Design the piece that carries a cam's push to a contact bridge. Take the cam's lobe at OFF as datum, x outward, with depth measured from the middle of the chamber.

- Chamber: 6.8 deep. A groove in its floor, 0.6 deep and 4.0 wide, runs along x. Guide walls stand 4.1 apart at the front and 4.0 at the floor, from x = 0 to 3.9.
- Bridge: a copper plate 1.2 thick, inner face at x = 7.6. Its waist is 4.8 wide across the depth and 4 long; beyond the waist it is 6 wide. This part must locate it both ways.
- A spring, 4.4 outside, presses on the bridge's outer face. Its cup starts at x = 9.9.

The part slides 3 mm inward and back. The spring gives 7.4 N at OFF; a stuck contact can raise the push to 400 N. Contacts beside it run hot and arc. Yearly need: 60,000.

Heat and arcs beside the contacts call for a flame-retardant plastic that keeps its size, so I mould it in PBT-GF30 V0. The mould parts along the middle, and the gate sits at the side, away from the nose.

The body is 3.8 wide in the 4.1 guides. It fills the chamber's depth with 0.1 to spare at each face, and a keel runs in the floor groove, so it is guided even beyond the walls. A full round of radius 1.9 forms the nose.

At 7.6 from the nose a flat face pushes the bridge. Two prongs, 5.0 apart, take the 4.8 waist. The waist's shoulders fit over their 3.8 width, which stops the bridge from sliding endways. The prongs are 1.8 long: past the bridge, but 0.5 short of the spring's cup.

A 2 mm cross hole cores the thick middle. There 3.8 x 5.2 = 19.8 mm² remains, so 400 N gives 20 MPa.

CAD program (build123d, mm):

```python
"""Follower."""

from build123d import *

PLAY = 0.1
WALL = 2
ROOM = 6.8  # depth of the chamber
STRIP = 1.2
CONTACT_X = 11
TIP_H = 0.8
GAP = 3
BRIDGE_X = CONTACT_X + STRIP / 2 + 2 * TIP_H + GAP
WAIST = 4.8
GUIDE_Y, KEEL, FORK = 2, 0.6, 1.8
CAM_R = 8.6


def pair(x0, x1, y0, y1, mode=Mode.ADD):
    """Sketches a rectangle and its twin below the axis."""
    with Locations(*[((x0 + x1) / 2, side * (y0 + y1) / 2) for side in (1, -1)]):
        Rectangle(abs(x1 - x0), y1 - y0, mode=mode)


length, half = BRIDGE_X - CAM_R, GUIDE_Y - PLAY
with BuildPart() as follower:
    with BuildSketch(Plane.XY.offset(ROOM / 2 - PLAY)):
        pair(half, length + FORK, 0, half)
        with Locations((half, 0)):
            Circle(half)
    extrude(amount=2 * PLAY - ROOM - KEEL)
    with BuildSketch(Plane.XZ):  # fork for the bridge's waist, and coring
        pair(length, length + FORK, 0, WAIST / 2 + PLAY)
        with Locations((length / 2 + 0.3, 0)):
            Circle(WALL / 2)
    extrude(amount=half, both=True, mode=Mode.SUBTRACT)

result = follower.part
```
